A 6 mm air tube and a 4 mm cable hang in a free loop from a robot's arm to its gripper, which turns through 90° under them. This part holds both on the gripper side, so that the loop pulls on neither plug. It stands on a 6 mm aluminium plate that is open from below. From the plate's top, the leads should pass about 135 mm up, running front to back, through a rubber grommet of 14 mm bore, made for a 20 mm hole in a 10 mm wall.

There is a strip 53 mm wide for it between a vacuum unit and the plate's left edge. A snagged loop may pull with 20 N. The gripper should stay light, and 40 are built each year.

This is a small upright with an eye at the top. A sawn piece of 6061 flat bar, 28 x 10 x 150 mm, needs only drilling and tapping, and weighs about 0.1 kg. A bent sheet foot would take more of the plate.

The width comes from the eye: a 20 mm hole in 28 mm leaves 4 mm on each side, and its centre at 136 mm leaves 4 mm above. The 10 mm thickness carries the pull: 20 N x 136 mm = 2.7 N m, about 6 MPa across the thin way.

Two M5 threads, 14 mm apart and 13 mm deep, go into the bottom end. The screws come up through the plate, so nothing sticks out beside the post, and two of them stop it turning under the pull of the loop.

The eye alone would guide the leads but not hold them: side by side they take 10 mm of the grommet's 14 mm bore, so they would slide, and the whole 20 N of a snag could reach the plugs. Two 4.8 mm cable ties therefore go tightly round both leads, close behind the grommet on the plugs' side, with their heads at opposite ends of the pair. That makes it about 22 mm across, too wide for the bore, so the post takes the pull; the leads are laid with a little slack from there to the plugs. The ties go on with the leads and need no feature in the post.

The model, in CadQuery:

```python
"""Hose post."""

import cadquery as cq

SIDES = (-1, 1)
THREAD_PITCH = {5: 0.8}
HOSE_POST_W = 28
HOSE_POST_T = 10
HOSE_POST_H = 150
HOSE_POST_SCREWS, HOSE_EYE_D, HOSE_EYE_Z = [(i * 7, 0) for i in SIDES], 20, HOSE_POST_H - HOSE_POST_W / 2


def tap_blind(body, points, size, depth):
    """A thread of that depth, with its core hole three pitches deeper."""
    core = round(size - THREAD_PITCH[size] + 0.01, 1)
    return (
        body.pushPoints(points).circle(size / 2).cutBlind(depth)
        .pushPoints(points).circle(core / 2).cutBlind(depth + 3 * THREAD_PITCH[size])
    )


def make_hose_post():
    post = cq.Workplane("XY").box(HOSE_POST_W, HOSE_POST_T, HOSE_POST_H, centered=(True, True, False))
    post = tap_blind(post, HOSE_POST_SCREWS, 5, 13)
    eye = cq.Workplane("XZ").center(0, HOSE_EYE_Z).circle(HOSE_EYE_D / 2).extrude(HOSE_POST_T / 2, both=True)
    return post.cut(eye)  # for the grommet; two cable ties behind it stop the leads


result = make_hose_post()
```
